- Houses one battery pack between two upright legs of a field robot. It must keep out rain and dust once a front frame and cover are on.
- Datum: middle of the box's lower edge, at the outer face of its back.
- Legs: 850 mm apart, 130 mm deep; their inner faces lie 2 mm behind the datum. They are aluminium and close the ends.
- Front frame: a 3 mm sheet whose back lies 122.5 mm in front of the datum.
- Battery: 640 × 100 × 140 mm, 13 kg, centred 107 mm up. It stands on a separate shelf and is screwed from behind by four M6 screws, 500 × 90 mm apart.
- A 12 mm cable leaves upwards, 372 mm to one side and 25 mm forward, through a grommet for a 20 mm hole.
- Free height between the legs' end plates: 269 mm.
- Quantity: 40 a year.

Every seam is a possible leak, so the box has as few as it can. One 2 mm sheet of 5052 is cut and folded twice into a channel, which makes back, floor and top without a lengthwise weld. The outer seams left to weld are the ends and the front edges, at the legs and the frame.

5052 folds at a 2 mm inside radius and welds well. At 40 a year, cutting and folding need no special tools.

The channel is 850 mm long to meet both legs, 213 mm high and 122.5 mm deep. The height leaves room for the shelf below the battery and 34 mm above it. The back stays 2 mm inside the legs' faces, so it takes nothing from the crop's passage.

Four 6.6 mm holes in the back take the battery's screws. They are 0.6 mm wider than the screws, and bare heads would let water in through them, so a bonded M6 sealing washer goes under each head. It is 1 mm thick: an M6 × 12 button-head screw keeps 9 mm of thread in the battery, and its 3.3 mm head stands 2.3 mm past the legs' faces. The cable's 20 mm hole is in the top, where the grommet seals it.

The part in CadQuery (millimetres):

```python
"""Battery box. A channel between the legs; its back lies on z = 0, and y is the height above the ground."""

import cadquery as cq

WHEELBASE = 1000
SKIN = 1.5  # covers; every sheet is bent at a radius of its thickness
LEG_X = 150
LEG_Y = 130
BOX_L = WHEELBASE - LEG_X
BOX_Z, BOX_H, BOX_T, BOX_BACK, BOX_FRAME_T = 921, 213, 2, 63, 3
SHELF = (600, 118, 35)
BATTERY = (640, 100, 140)
BATTERY_SCREWS = (500, 90)
BATTERY_WAY = (-372, 38)
BOX_GROMMET_HOLE = 20
NUT_HEAD = 1
CLEAR = {3: 3.4, 4: 4.5, 5: 5.5, 6: 6.6, 8: 9, 10: 11, 12: 13.5, 16: 16.5}

BOX_FRONT = LEG_Y / 2 - SKIN - NUT_HEAD
SHELF_Z = BOX_Z + BOX_T + SHELF[2]
BATTERY_Z = SHELF_Z + BATTERY[2] / 2

deep = BOX_BACK + BOX_FRONT - BOX_FRAME_T
inside = (
    cq.Workplane("XY", origin=(0, BOX_Z + BOX_H / 2, BOX_T))
    .box(BOX_L, BOX_H - 2 * BOX_T, deep - BOX_T, centered=(True, True, False))
    .edges("|X and <Z")
    .fillet(BOX_T)
)
box = (
    cq.Workplane("XY", origin=(0, BOX_Z + BOX_H / 2, 0))
    .box(BOX_L, BOX_H, deep, centered=(True, True, False))
    .edges("|X and <Z")
    .fillet(2 * BOX_T)
    .cut(inside)
)

# sealed by a bonded washer under each screw's head
box = (
    box.copyWorkplane(cq.Workplane("XY", origin=(0, BATTERY_Z, 0)))
    .rarray(*BATTERY_SCREWS, 2, 2)
    .circle(CLEAR[6] / 2)
    .cutBlind(BOX_T)
)
box = (
    box.copyWorkplane(cq.Workplane("XZ", origin=(BATTERY_WAY[0], BOX_Z + BOX_H, BOX_BACK - BATTERY_WAY[1])))
    .circle(BOX_GROMMET_HOLE / 2)
    .cutBlind(BOX_T)
)

result = box
```
